Upper half of a folding landing leg, 1,200 a year. Origin at the hinge, x outward, z up.

The frame's bracket has a 5 mm wide tongue with an M3 bolt through the origin, and a flat underside at z = 7, 14 mm wide, reaching out to x = 14. Open, the leg's axis starts at (10, 3.8) and runs down and outward, 43 degrees from upright. The ball of the foot is at (123.6, -118). A 4 mm rod forms the lower half; its top end is 68 mm down the axis.

A 3 mm latch pin crosses the leg 2 mm down the axis. It hooks behind the bracket's tongue and must slide 2.5 mm down the leg to free it, against a spring 2.5 mm across and 10.9 long as fitted, which sits in the pin's 2.2 mm waist. The leg then folds 138 degrees inward.

A hard landing puts 28 N upward on the foot. Grass, gravel, sun. Keep it light.

Fork, stop, latch guide and rod socket in one light piece call for moulding; I take nylon with 30 % glass.

The landing load turns the leg outward about the hinge, so I let the head's flat knee bear on the bracket between x = 3 and 13.3. The load then holds the leg open: 28 N x 123.6 mm / 13.3 mm is at least 260 N there, and the latch carries none of it.

The fork is 5.1 mm wide over the tongue. Slots of 3.2 mm guide the pin, and a 2.8 mm bore takes the spring.

The shank is 7.2 mm high and tapers from 11.4 mm wide at the head to 10.5 mm at its nose. A groove and three slots take out its middle; the two sides left see about 50 MPa. The rod is bonded in a socket 15 mm deep, 4.1 mm at its bottom and slightly wider at the mouth. The head's sides and the fork have 0.6 degrees of draft, and the bores and cross slots need slides.

The model, in build123d:

```python
"""Leg link. The origin is the top of the leg's axis, (10, 3.8) from the hinge; x runs down the leg, and z outward and up, square to it."""

import math
from build123d import *

LEG_TILT = 43
HINGE_DROP = 11
KNEE = (10, 3.8)
BRACKET_H = 4
HINGE_BOSS = 4.5
HINGE_HOLE = 3.2
FORK_W = 5.1
LINK_H, LINK_TOP_W, LINK_END_W, LINK_LENGTH, LINK_NOSE, LINK_ROUND, LINK_DRAFT = 7.2, 12, 10.4, 83, 3.5, 2.4, 0.6
FORK_END, GUSSET_FOOT, HEAD_END, HEAD_H, EYE, EYE_D = 7, 16, 21, 9.2, (2.5, -6), 2
LATCH_AT = 2
LATCH_D = 3
LATCH_TRAVEL = 2.5
LATCH_SLOT = 3.2
SPRING_BORE = 2.8
SPRING_SEAT = 14
HEAD_WALL = 1.2  # round the pocket under the spring's bore
GROOVE, GROOVE_W, LINK_WEB, LINK_SLOTS, LINK_SLOT = (16, 66.5), 3.8, 2, (24, 38, 52), (11, 3.2)
ROD_SOCKET = 15
SOCKET_D = 4.1


def turn(x, y, degrees):
    c, s = math.cos(math.radians(degrees)), math.sin(math.radians(degrees))
    return x * c - y * s, x * s + y * c


def mirrored(half):
    return [*half, *((-x, y) for x, y in reversed(half))]


def outline(points, plane=Plane.XY, corner=0):
    with BuildSketch(plane) as sketch:
        with BuildLine():
            Polyline(*points, close=True)
        make_face()
        if corner:
            fillet(sketch.vertices(), corner)
    return sketch.sketch


BRACKET_UNDER = HINGE_DROP - BRACKET_H


def on_link(u, z):
    """A point given from the hinge, outward and upward, in the link's own x and z."""
    return turn(u - KNEE[0], z - KNEE[1], 90 - LEG_TILT)


def on_bracket(x, z, fold=0):
    """A point of the link, from the hinge outward and upward, when the leg is folded so far."""
    return turn(x - on_link(0, 0)[0], z - on_link(0, 0)[1], LEG_TILT - 90 - fold)


def link_width(x, z=0):
    return LINK_TOP_W + (LINK_END_W - LINK_TOP_W) * max(x, 0) / LINK_LENGTH - 2 * abs(z) * math.tan(math.radians(LINK_DRAFT))


def under_bracket(z):
    """The x at which a line along the link, z off its axis, meets the bracket's base."""
    return (z * math.sin(math.radians(LEG_TILT)) - BRACKET_UNDER + KNEE[1]) / math.cos(math.radians(LEG_TILT))


def boss_tangent(point, side):
    """Where a line from the point touches the hinge's boss."""
    return turn(HINGE_BOSS, 0, math.degrees(math.atan2(point[1], point[0]) + side * math.acos(HINGE_BOSS / math.hypot(*point))))


GUSSET_ROOT = on_link(*boss_tangent(on_bracket(GUSSET_FOOT, -HEAD_H / 2), -1))


def link_side():
    """The link's head from the side. The knee bears on the bracket when the leg is open."""
    half, neck = HEAD_H / 2, on_link(*turn(HINGE_BOSS, 0, 115))
    with BuildSketch() as sketch:
        with BuildLine():
            Polyline(neck, on_link(3, BRACKET_UNDER), (under_bracket(half), half), (HEAD_END, half), (HEAD_END, -half), (GUSSET_FOOT, -half), GUSSET_ROOT)
            ThreePointArc(GUSSET_ROOT, on_link(-HINGE_BOSS, 0), neck)
        make_face()
    return Plane.XZ * sketch.sketch


def latch_slot():
    with BuildSketch() as sketch:
        with Locations((LATCH_AT + LATCH_TRAVEL / 2, 0)):
            SlotOverall(LATCH_TRAVEL + LATCH_D, LATCH_SLOT)
    return Plane.XZ * sketch.sketch


def link_moulding():
    half, deep, back = HEAD_H / 2, -20, -12
    across = lambda x: outline(mirrored([(link_width(x, z) / 2, z) for z in (deep, 0, half + 1)]), Plane.YZ.offset(x))
    with BuildPart() as part:
        loft([across(back), across(0), across(HEAD_END + 1)], ruled=True)
        extrude(link_side(), LINK_TOP_W, both=True, mode=Mode.INTERSECT)
        for x, less in ((HEAD_END - 1, 0.2), (LINK_LENGTH - LINK_NOSE, 0), (LINK_LENGTH, 3.5)):  # the shank
            with BuildSketch(Plane.YZ.offset(x)):
                RectangleRounded(link_width(x) - less, LINK_H - less / 5, LINK_ROUND)
        loft(ruled=True)
        with BuildSketch():  # the fork
            with Locations((back, 0)):
                Rectangle(2 * (FORK_END - back), FORK_W)
        fork = part.pending_faces[0]
        extrude(amount=deep, taper=-LINK_DRAFT, mode=Mode.SUBTRACT)
        extrude(fork, HEAD_H, taper=-LINK_DRAFT, mode=Mode.SUBTRACT)
        extrude(latch_slot(), LINK_TOP_W, both=True, mode=Mode.SUBTRACT)
        with BuildSketch(Plane.YZ.offset(SPRING_SEAT)):  # the latch spring's bore
            Circle(SPRING_BORE / 2)
        extrude(amount=FORK_END - SPRING_SEAT - 1, taper=-LINK_DRAFT, mode=Mode.SUBTRACT)
        with BuildSketch(Plane.XY.offset(-SPRING_BORE / 2 - HEAD_WALL)):  # the head is cored from below
            with Locations(((FORK_END + GUSSET_FOOT) / 2 + 0.5, 0)):
                RectangleRounded(GUSSET_FOOT - FORK_END - 2 * HEAD_WALL - 1, FORK_W, 1)
        extrude(amount=-HEAD_H, taper=-1.5, mode=Mode.SUBTRACT)
        with BuildSketch(Plane.XY.offset(half)):
            with Locations((sum(GROOVE) / 2, 0)):
                SlotOverall(GROOVE[1] - GROOVE[0], GROOVE_W)
        extrude(amount=LINK_WEB - LINK_H / 2 - half, taper=1.5, mode=Mode.SUBTRACT)
        with BuildSketch():
            with Locations(*((x, 0) for x in LINK_SLOTS)):
                SlotOverall(*LINK_SLOT)
            with Locations((GROOVE[1] - GROOVE_W, 0)):
                Circle(LINK_SLOT[1] / 2)
        extrude(amount=-LINK_H, mode=Mode.SUBTRACT)
        with BuildSketch(Plane.YZ.offset(LINK_LENGTH - ROD_SOCKET)):  # the socket in which the rod is bonded
            Circle(SOCKET_D / 2)
        extrude(amount=ROD_SOCKET, taper=-LINK_DRAFT, mode=Mode.SUBTRACT)
    return part.part


with BuildPart() as part:
    add(link_moulding())
    for place, d in ((on_link(0, 0), HINGE_HOLE), (EYE, EYE_D)):
        with Locations(Plane.XZ * Pos(*place)):
            Hole(d / 2)

result = part.part
```
